This pin presses sideways on a bicycle spoke inside a tension meter. Datum: front face of the lever that carries it.

- Lever: 3 mm aluminium with a 4 mm hole, 9.6 mm from the pivot axis.
- Spoke: up to 2.16 mm across, centre about 9 mm in front of the datum; 100 N sideways, sliding slightly. It must not slip off the end.
- Frame plate: 2 to 5 mm in front, with a 9 mm wide curved slot centred 9.5 mm from the pivot.
- Pivot flange: 10 mm across, in front of the lever.
- When open, the pin's axis is 6.5 mm above the tops of the fixed supports, and the spoke must pass between.
- Spring wire runs 1.5 mm behind the lever.
- Sweat and oil; 4,000 a year.

The pin has to slide on steel wire, resist sweat and be fixed in a thin plate without a tall head behind. I turn it from 304 stainless, which is ductile enough to rivet.

The body is 7.6 mm across. That leaves 6.5 - 3.8 = 2.7 mm for the spoke, 0.8 mm to the pivot flange and at least 0.6 mm to the sides of the slot. It stands 14 mm tall, about 4 mm past the spoke, with a small chamfer on the end.

A square shoulder seats on the lever. The 3.95 mm tail is spun down to a head 6 mm across and 0.8 mm high, which leaves 0.7 mm to the spring. The spoke's 100 N at 9 mm gives 0.9 N m: 21 MPa in the body. The tail would see about 150 MPa if the shoulder gave no support at all.

CAD program (OpenSCAD, mm):

```openscad
// Moving post.

$fn = 96;

PLATE_T = 3;
PLATE_GAP = 2;
EDGE = 0.3;  // chamfer on turned pieces
POST_H = 9;
MOVING_D = 7.6;
MOVING_H = POST_H + PLATE_T + PLATE_GAP;
TAIL_D = 3.95;
RIVET_D = 6;
RIVET_H = 0.8;

riveted = true;

eps = 0.01;

// A tail below z = 0: straight as turned, or with the same metal spun down to a head.
module tail(riveted, d = TAIL_D, head_d = RIVET_D, head_h = RIVET_H, bore = 0) {
    proud = head_h * (pow(head_d, 2) - pow(bore, 2)) / (pow(d, 2) - pow(bore, 2));
    tail_h = PLATE_T + (riveted ? eps : proud);
    translate([0, 0, -tail_h])
        cylinder(d = d, h = tail_h + eps);
    if (riveted)
        translate([0, 0, -PLATE_T - head_h])
            cylinder(d = head_d, h = head_h);
}

module post() {
    rotate_extrude()
        polygon([
            [0, 0],
            [MOVING_D / 2, 0],
            [MOVING_D / 2, MOVING_H - EDGE],
            [MOVING_D / 2 - EDGE, MOVING_H],
            [0, MOVING_H]
        ]);
}

union() {
    post();
    tail(riveted);
}
```
